Design the upper half of a clamp that holds a drone's arm between two body plates.

- The arm is a 16 mm round tube. Its axis, at the clamp's middle, is the datum, with x along the arm.
- The top plate's underside is 14 mm above the axis. M3 screws come down through it at (±5, 0) and end 8.5 to 9 mm above the axis.
- Four M3 screws come up through the lower half at (±5, ±10.75), also ending 8.5 mm above the axis. They carry the arm.
- Two M2 × 12 cap screws, heads 3.8 mm across and 2 mm high, go down at (0, ±10.75) into the lower half, whose threads end 5.5 mm below the axis. They go in before the top plate and must stay under it.
- Worst load: 30 N upward, 149 mm out along the arm.
- The body's side walls leave 28.4 mm across the arm.
- Yearly need: 20,000.

The screws that carry the arm end in this half, so it has to hold threads. I cast it in aluminium A380, which 20,000 a year justifies, then drill and tap it.

The M3 threads start at the joint face and run to 10.5 mm above the axis, so each screw has about 8 mm of thread. The face stands 0.2 mm off the axis, which leaves the clamp room to close. Two more M3 threads on the centreline take the top plate's screws; their tips stop at least 0.5 mm above the tube.

For the M2 screws there is a 4.3 mm wide notch at each side, open to the edge, with its seat 7.5 mm above the axis. The heads then end 4.5 mm under the plate. Between notches and centreline, two tapered pockets thin the casting and leave at least 1.6 mm over the tube. The block is 28 mm wide at the joint, which just clears the walls, and draft narrows it upward.

The part in FreeCAD (millimetres):

```python
"""Upper clamp."""

import math

import FreeCAD as App
import Part
from FreeCAD import Vector

M3 = 3
M3_TAP_DRILL = 2.5
M2_CLEAR = 2.4
M2_HEAD_BORE = 4.3
CAST_DRAFT, CAST_CORE_DRAFT = 1.6, 4
CORNER_R = 0.8
TUBE_D = 16
GAP = 28
CLAMP_L, CLAMP_W, CLAMP_R, CLAMP_SLIT = 18, 28, 3, 0.4
CLAMP_PITCH, CLAMP_THREAD = (10, 21.5), 10.5
KEEPER_SEAT = 7.5
CLAMP_POCKET, CLAMP_POCKET_Y, CLAMP_POCKET_Z = (13, 2.6), 5.3, 8.8


def both(*points):
    """Each point on the left and on the right."""
    return [(side * p[0], *p[1:]) for p in points for side in (1, -1)]


def grid(w, l, y=0):
    return both((w / 2, y - l / 2), (w / 2, y + l / 2))


INNER, OUTER = (-CLAMP_PITCH[0] / 2, 0), (CLAMP_PITCH[0] / 2, 0)
KEEPERS = [(0, CLAMP_PITCH[1] / 2), (0, -CLAMP_PITCH[1] / 2)]


def outline(centres, r, z):
    """A closed wire at height z, rounded with radius r about the centres, which run counterclockwise."""
    points = [Vector(x, y, z) for x, y in centres]
    edges = []
    for i, centre in enumerate(points):
        following = points[(i + 1) % len(points)]
        d1 = (centre - points[i - 1]).normalize()
        d2 = (following - centre).normalize()
        start = Vector(d1.y, -d1.x, 0) * r
        middle = (d1 - d2).normalize() * r
        end = Vector(d2.y, -d2.x, 0) * r
        edges.append(Part.Arc(centre + start, centre + middle, centre + end).toShape())
        edges.append(Part.LineSegment(centre + end, following + end).toShape())
    return Part.Wire(edges)


def drafted(centres, r, z, depth, angle):
    """The outline extruded up from z with draft: it narrows on its way, or widens if the angle is negative."""
    end_r = r - depth * math.tan(math.radians(angle))
    return Part.makeLoft([outline(centres, r, z), outline(centres, end_r, z + depth)], True, True)


def clamp_casting():
    """The upper half, cored out from the plate's face, with a notch for each keeper screw."""
    x, y = CLAMP_L / 2 - CLAMP_R, CLAMP_W / 2 - CLAMP_R
    half = drafted([(-x, -y), (x, -y), (x, y), (-x, y)], CLAMP_R,
                   CLAMP_SLIT / 2, (GAP - CLAMP_SLIT) / 2, CAST_DRAFT)
    half = half.cut(Part.makeCylinder(TUBE_D / 2, CLAMP_L, Vector(-CLAMP_L / 2, 0, 0), Vector(1, 0, 0)))

    pocket_x = (CLAMP_POCKET[0] - CLAMP_POCKET[1]) / 2
    notch_y = (CLAMP_W - CLAMP_PITCH[1]) / 2
    for side in (1, -1):
        y = side * CLAMP_POCKET_Y
        pocket = drafted([(-pocket_x, y), (pocket_x, y)], CLAMP_POCKET[1] / 2,
                         CLAMP_POCKET_Z, GAP / 2 - CLAMP_POCKET_Z, -CAST_CORE_DRAFT)
        floor = [e for e in pocket.Edges if e.CenterOfMass.z < CLAMP_POCKET_Z + 0.01]
        half = half.cut(pocket.makeFillet(CORNER_R, floor))

        y = side * CLAMP_W / 2
        notch = drafted([(0, y - notch_y), (0, y + notch_y)], M2_HEAD_BORE / 2,
                        KEEPER_SEAT, GAP / 2 - KEEPER_SEAT, -2 * CAST_DRAFT)
        half = half.cut(notch)
    return half


clamp = clamp_casting()
for x, y in grid(*CLAMP_PITCH):
    clamp = clamp.cut(Part.makeCylinder(M3_TAP_DRILL / 2, GAP, Vector(x, y, 0)))
    clamp = clamp.cut(Part.makeCylinder(M3 / 2, CLAMP_THREAD, Vector(x, y, 0)))
for x, y in (INNER, OUTER):
    clamp = clamp.cut(Part.makeCylinder(M3 / 2, GAP, Vector(x, y, 0)))
for x, y in KEEPERS:
    clamp = clamp.cut(Part.makeCylinder(M2_CLEAR / 2, GAP, Vector(x, y, 0)))

result = clamp.removeSplitter()
Part.show(result)
```
